This jaw of a robot's gripper closes against its mirror image to hold 0.5 kg mouldings, from 0.1 mm film to 10 mm runners, with 2.7 N m of closing torque at 8 bar. It mounts on a hardened steel tongue 3 mm thick that, from the pivot as datum (x outward, y rearward, z up), spans x = −2.7 to 6.2 mm, ends at z = 27 mm and has two 4.1 mm holes at x = 1.2, z = 12 and 23 mm; the housing's cheeks rise to 4.5 mm above the pivot, and the jaw leans up to 17.5° outward over them when open. The gripper's centre plane is 7 mm inboard of the pivot, and the jaws must meet there when each leans 3° inward. Parts hang behind, so the grip must reach at least y = 30 mm, while a rail allows nothing beyond y = −15 mm; tips stand at least 40 mm above the pivot, the jaw must be light and quick to replace, and 400 are needed a year.

Light and replaceable points to 7075-T6, milled from bar: about 9 cm³, or 26 g. The 17 mm neck is slit 3.02 mm wide and straddles the tongue, whose end seats on the slit's floor. Two M4 screws pass the near prong and the tongue into threads in the far prong. Their heads are sunk, so the front stays flat.

From the neck a paddle 42 mm wide reaches only rearward, from y = −8.5 to 33.5 mm. A 10 mm radius eases the corner where it leaves the neck.

Film needs a line, runners need bite. A 0.8 mm lip at z = 51.5 mm stands at x = −4.3 mm, which puts it on the centre plane at 3° of inward lean. There it sees 2.72 N m / 51.5 mm = 53 N. It is toed in by 0.25° because the offset load twists the levers. Below it lie 14 × 4 pyramids at 3 mm pitch, 11 mm from their mirror image when the jaws are parallel.

The part in CadQuery (millimetres):

```python
"""Right jaw."""

import cadquery as cq

LEVER_T = 3
BACK = 6.2  # the back of lever and jaw
ARM_TOP = 27  # ground, the jaw's seat
SCREW_X = 1.2
SCREW_AT = (12, 23)
JAW_HEEL = 7.5
JAW_TIP = 51.5
JAW_W = 42
NECK_W = 17
NECK_IN = -5.5
NECK_R = 8  # where the neck's inner face turns into the slope
HEEL_R = 3
TIP_ROUND = 8
PADDLE_Z = 31.5  # the paddle's lower edge
PADDLE_R = 10
LIP_X = -4.3
LIP_LAND = 0.8  # the lip's flat; as the shut jaws lean inward, its upper edge is what meets the other lip
LIP_TOE = 0.25  # degrees: the lips meet at the rear first, and along their whole length once the levers have twisted through their play
LIP_FOOT_X = -3
FIELD_X = -0.4  # floor of the waffle's grooves
FIELD_Z = 33.3
CELL = 3
ROWS = 4
COLUMNS = 14
PYRAMID_H = 1.1
GROOVE_FLOOR = 0.3
SLIT_W = LEVER_T + 0.02  # the screws draw the prongs onto the lever
SCREW_D = 4  # ISO 4762 M4 x 12
SCREW_CLEAR_D = 4.3  # ISO 273 fine
COUNTERBORE_D = 7.8
COUNTERBORE_L = 4.4


def jaw_side():
    """The jaw from its front: neck, slope, waffle floor, lip and rounded back."""
    low, high = FIELD_Z - GROOVE_FLOOR / 2, FIELD_Z + ROWS * CELL + GROOVE_FLOOR / 2
    knee = (NECK_IN, low - (FIELD_X - NECK_IN))
    return (
        cq.Workplane("XZ")
        .polyline([(NECK_IN, JAW_HEEL), (BACK, JAW_HEEL), (BACK, JAW_TIP), (LIP_X, JAW_TIP), (LIP_X, JAW_TIP - LIP_LAND),
                   (LIP_FOOT_X, high + FIELD_X - LIP_FOOT_X), (FIELD_X, high), (FIELD_X, low), knee])
        .close()
        .extrude(JAW_W, both=True)
        .edges("|Y and >X and >Z").fillet(TIP_ROUND)
        .edges("|Y and >X and <Z").fillet(HEEL_R)
        .edges(cq.selectors.NearestToPointSelector((knee[0], 0, knee[1]))).fillet(NECK_R)
    )


def jaw_back():
    """The jaw from its back: the neck, and the paddle that reaches to the rear."""
    front, rear = -NECK_W / 2, JAW_W - NECK_W / 2
    return (
        cq.Workplane("YZ")
        .polyline([(front, JAW_HEEL), (-front, JAW_HEEL), (-front, PADDLE_Z), (rear, PADDLE_Z), (rear, JAW_TIP), (front, JAW_TIP)])
        .close()
        .extrude(NECK_W, both=True)
        .edges(cq.selectors.NearestToPointSelector((0, -front, PADDLE_Z))).fillet(PADDLE_R)
    )


jaw = jaw_side().intersect(jaw_back())

field = cq.Plane(origin=(FIELD_X, (JAW_W - NECK_W) / 2, FIELD_Z + ROWS * CELL / 2), xDir=(0, 1, 0), normal=(-1, 0, 0))
waffle = (
    cq.Workplane(field)
    .rarray(CELL, CELL, COLUMNS, ROWS)
    .rect(CELL - GROOVE_FLOOR, CELL - GROOVE_FLOOR)
    .extrude(PYRAMID_H, taper=45)
)
jaw = jaw.union(waffle)

toe = (  # toe-in of the lip's land
    cq.Workplane()
    .box(CELL, 3 * JAW_W, 2 * CELL)
    .translate((-CELL / 2, 0, 0))
    .rotate((0, 0, 0), (0, 0, 1), LIP_TOE)
    .translate((LIP_X, JAW_W - NECK_W / 2, JAW_TIP))
)
slit = cq.Workplane().box(2 * NECK_W, SLIT_W, ARM_TOP, centered=(True, True, False))  # its floor seats on the lever's end
jaw = jaw.cut(toe).cut(slit)

screw_face = cq.Workplane("XZ", origin=(0, -NECK_W / 2, 0))
screws = [(SCREW_X, at) for at in SCREW_AT]
jaw = (
    jaw.copyWorkplane(screw_face)
    .pushPoints(screws)
    .cboreHole(SCREW_CLEAR_D, COUNTERBORE_D, COUNTERBORE_L, NECK_W / 2)
    .copyWorkplane(screw_face)
    .pushPoints(screws)
    .hole(SCREW_D, NECK_W + 1)  # tapped in the far prong
)

result = jaw
```
